We need the upright that guides one wheel spring of a small indoor robot and limits the travel of its swing arm. Heights are from the top of the 5 mm base plate it stands on, which has a 5.5 mm hole under it.

- The arm's tab is 4 mm thick with a 12 mm hole round the upright. Its underside is normally at 37 mm and must be stopped at 17 mm. It swings about a pivot 135 mm away.
- A coil spring, 18 mm outside and 15.6 mm inside, stands on the tab and is 30 mm long as fitted, so it ends at 71 mm.
- A cap closes the spring there. It has an 8.2 mm bore, 14 mm deep, and a 4.5 mm hole through its 3 mm top.

The spring pushes the cap up with 24 N. When the tab strikes the cap's buffer this rises to 175 N. The lower stop takes about 30 N. Dry indoor use, 40 a year.

The part is a post and a stop in one, so I turn it from bar with a single step. Stainless 303 cuts freely and needs no plating that the tab could rub off.

The lower 17 mm is 16 mm in diameter. That is wider than the tab's 12 mm hole, so the step catches the tab at the required height. Above it the post is 8 mm, which leaves 2 mm all round in the hole for the arc the tab swings through, and fits the cap's 8.2 mm bore. The post ends at 71 mm, where the cap's floor rests on it, so the spring's length is set without adjustment.

Both ends are tapped on the axis: M5, 10 mm deep, for a screw through the base plate, and M4, 9 mm deep, for the cap. The 175 N pulls on a ring of about 38 mm² round the M4 thread, about 5 MPa. Outside corners have a 0.5 mm chamfer so that the cap slides on.

CAD program (FreeCAD, mm):

```python
"""Spring guide."""

import FreeCAD as App
import Part
from FreeCAD import Vector

CHASSIS_T = 5
CHASSIS_TOP = 30
CHASSIS_Z = CHASSIS_TOP - CHASSIS_T
SWING_T = 4
GUIDE_D = 8
GUIDE_FOOT = 16
TAB_Z = 62
DROOP_Z = 42
SPRING_FITTED = 30

SPRING_Z = TAB_Z + SWING_T
GUIDE_STEP, GUIDE_L = DROOP_Z - CHASSIS_Z, SPRING_Z + SPRING_FITTED - CHASSIS_Z
size = 0.5  # chamfer of the outside corners

foot = Part.makeCylinder(GUIDE_FOOT / 2, GUIDE_STEP)
foot = foot.makeChamfer(size, [e for e in foot.Edges if isinstance(e.Curve, Part.Circle)])

stem = Part.makeCylinder(GUIDE_D / 2, GUIDE_L - GUIDE_STEP, Vector(0, 0, GUIDE_STEP))
stem = stem.makeChamfer(size, [e for e in stem.Edges if e.CenterOfMass.z > GUIDE_L - 0.01])

part = foot.fuse(stem).removeSplitter()

# tapped holes: M5 in the foot, M4 in the top
foot_hole = Part.makeCylinder(5 / 2, 10)
top_hole = Part.makeCylinder(4 / 2, 9, Vector(0, 0, GUIDE_L), Vector(0, 0, -1))

result = part.cut(foot_hole).cut(top_hole)
Part.show(result)
```
